A spring-closed motor brake has a magnet body, a sliding armature, a friction disc and a fixed plate, in that order. Three spacers hold the plate off the magnet and guide the armature.

- Datum: the magnet's face. The armature is 2.9 mm thick and the disc 3.0 mm.
- With the brake shut, the gap between magnet and armature must be 0.12 mm, within 0.02.
- An M2 screw passes through each spacer and clamps it with up to 500 N.
- The spacers stand 15.5 mm from the shaft's axis, in armature notches 4.1 mm wide. The armature slides along them at every release.
- Turning play at the notches: under 0.5 degrees in all.
- Brake torque: up to 0.7 N m; if one spacer takes it all, 45 N sideways.
- They stand in the magnet's field.
- Dry, up to about 100 °C.
- 60,000 a year.

The length decides whether the brake opens: 2.9 + 3.0 + 0.12 = 6.02 mm. Parting on a lathe does not hold that well enough, so I turn the sleeve from bar and grind both ends. Sleeves are then chosen to suit the measured armature and disc.

The outside is 4.0 mm in a 4.1 mm notch. That lets the armature slide freely, and 0.05 mm each way at 15.5 mm radius is 0.37 degrees in all. The bore is 2.2 mm for the M2 screw. This leaves a 0.9 mm wall and 8.8 mm² of section, so 500 N of clamping gives 57 MPa and does not shorten the sleeve for good.

I use stainless steel 303 because it is practically non-magnetic. A sleeve of plain steel would carry the magnet's field and pull the armature sideways against itself, where it would drag. It also cuts cleanly and does not rust against the armature.

CAD program (FreeCAD, mm):

```python
"""Brake sleeve."""

import FreeCAD as App
import Part
from FreeCAD import Vector

REAR_BEARING_AT = 101
BRAKE_L = 22
BRAKE_AT = REAR_BEARING_AT - BRAKE_L
BRAKE_GAP = 0.12  # within 0.02: ground sleeves, chosen to suit the ground armature and the faced disc
ARMATURE_T = 2.9
DISC_T = 3
ARMATURE_AT = BRAKE_AT - BRAKE_GAP - ARMATURE_T
DISC_AT = ARMATURE_AT - DISC_T
SLEEVE_D = 4
SLEEVE_BORE = 2.2
SLEEVE_L = BRAKE_AT - DISC_AT

bore = SLEEVE_BORE
outer = SLEEVE_D
length = SLEEVE_L

ring = Part.makeCylinder(outer / 2, length).cut(Part.makeCylinder(bore / 2, length))

result = ring
Part.show(result)
```
